- Left mast of a breaker truck. It guides a carriage through 285 mm of lift and stops it tilting.
- Datum: x inward from the outer face, y rearward from the front face, z from the floor.
- Stands on a cross member at z 136. A tie bar behind its top takes M8 screws at x 35 and 65, z 960.
- Two 35 mm rollers, chamfered 3.5 mm at their outer ends to clear the bend, run at x 5 to 26, y 22 to 23. The lower one (z 255 to 540) pushes forward on this part with 1.1 kN. The upper one pushes rearward on a 22 × 10 mm rail, front at y 40.5, fixed to this part.
- A 16 mm locking bolt enters at y 22, z 332 or 617, and may hold 2.5 kN.
- Key interlock: 20 mm openings at y 101, z 827 and 542; four M8 at ±15 and ±35 mm round the upper.
- A handle (x 35, z 762 and 938) and two labels sit in front.
- Carriage plate at x 78.6, above z 230 near the front; tank at y 136.
- 150 a year.

The mast must be a roller track, a bolt plate and a post at once. A folded angle of 4.76 mm mild steel S235 gives all three. It is laser-cut, bent, drilled for the locking bolt, welded to the truck and powder-coated.

The lower roller runs directly on the back of the front flange, so only the upper one needs a separate rail. The flange is 76.5 mm wide and clears the carriage plate by 2 mm. The web is 126 mm deep, which stiffens the post in the direction of the tilt, and ends 10 mm ahead of the tank.

At the foot the flange widens to 136.5 mm for a longer weld against sideways pushes. It tapers back by z 222, below the carriage plate.

The bolt holes are 20 mm, so a 16 mm bolt finds them with 2 mm to spare all round. At 2.5 kN it bears on 15.9 × 4.76 mm with 33 MPa. The holes are 285 mm apart, like the ends of the lift. Their edges lie only 2.5 mm from the bend, which would pull them out of round if they were laser-cut in the flat sheet. So they are drilled to 20 mm after bending, from outside, and deburred inside, where the rollers pass.

The part in FreeCAD (millimetres):

```python
"""Left upright.

Here x runs rearward, y up from the floor and z inward: the brief's y, z and x.
"""

from math import cos, radians, sin
import FreeCAD as App
import Part
from FreeCAD import Vector


def polar(radius, angle, centre=(0, 0)):
    return centre[0] + radius * cos(radians(angle)), centre[1] + radius * sin(radians(angle))


def grid(xs, ys):
    return [(x, y) for x in xs for y in ys]


def both(half, middle=0):
    return middle - half, middle + half


T5 = 4.76
CLEAR = {4: 4.5, 5: 5.5, 6: 6.6, 8: 9, 10: 11, 12: 13}  # holes for screws, ISO 273 medium, but fine for M12
TRUCK_X = 228  # outer face of an upright
CROSS_Z = (28, 136)
UPRIGHT_WEB, UPRIGHT_FLANGE, UPRIGHT_TOP = 126, 76.5, 967
GUSSET, GUSSET_FOOT = 60, 26
LIFT = 285
LOCK_Y, LOCK_Z, LOCK_HOLE = 22, 332, 20  # the locking bolt, lowered
KEY_LOCK, KEY_LOCK_PITCH = (101, 827), (30, 70)  # seat for the cubicle's key interlock
KEY_LOCK_SCREWS = grid(both(KEY_LOCK_PITCH[0] / 2, KEY_LOCK[0]), both(KEY_LOCK_PITCH[1] / 2, KEY_LOCK[1]))
LOCK_HOLES, KEY_HOLES = grid([LOCK_Y], (LOCK_Z, LOCK_Z + LIFT)), [KEY_LOCK, (KEY_LOCK[0], KEY_LOCK[1] - LIFT)]
TIE_Z = 960
TIE_SCREWS, TIE_HOLE = (163, 193), 8.5
FAR = 1200


def holes(places, d):
    """Cutters along z through the web."""
    return [Part.makeCylinder(d / 2, 2 * FAR, Vector(x, y, -FAR)) for x, y in places]


def angle_section(width, height, t, y):
    """The section of a sheet with one square bend, its outer faces on x = 0 and z = 0."""
    radius, outer = t, 2 * t

    def at(x, z):
        return Vector(x, y, z)

    def bend(r, start, end):
        a, b, c = [at(*polar(r, angle, (outer, outer))) for angle in (start, 225, end)]
        return Part.Arc(a, b, c).toShape()

    web = Part.makePolygon([at(outer, 0), at(width, 0), at(width, t), at(outer, t)])
    leg = Part.makePolygon([at(t, outer), at(t, height), at(0, height), at(0, outer)])
    edges = web.Edges + [bend(radius, 270, 180)] + leg.Edges + [bend(outer, 180, 270)]
    return Part.Face(Part.Wire(edges))


foot = CROSS_Z[1]
sheet = angle_section(UPRIGHT_WEB, UPRIGHT_FLANGE, T5, foot).extrude(Vector(0, UPRIGHT_TOP - foot, 0))

gusset = Part.Face(Part.makePolygon([
    Vector(0, foot, UPRIGHT_FLANGE),
    Vector(0, foot + GUSSET_FOOT + GUSSET, UPRIGHT_FLANGE),
    Vector(0, foot + GUSSET_FOOT, UPRIGHT_FLANGE + GUSSET),
    Vector(0, foot, UPRIGHT_FLANGE + GUSSET),
    Vector(0, foot, UPRIGHT_FLANGE),
])).extrude(Vector(T5, 0, 0))
part = sheet.fuse(gusset).removeSplitter()

cutters = holes(LOCK_HOLES + KEY_HOLES, LOCK_HOLE)  # LOCK_HOLES are drilled after bending, all others laser-cut
cutters += holes(KEY_LOCK_SCREWS, CLEAR[8])
cutters += [Part.makeCylinder(TIE_HOLE / 2, 2 * FAR, Vector(-FAR, TIE_Z, TRUCK_X - x), Vector(1, 0, 0))
            for x in TIE_SCREWS]

result = part.cut(cutters)
Part.show(result)
```
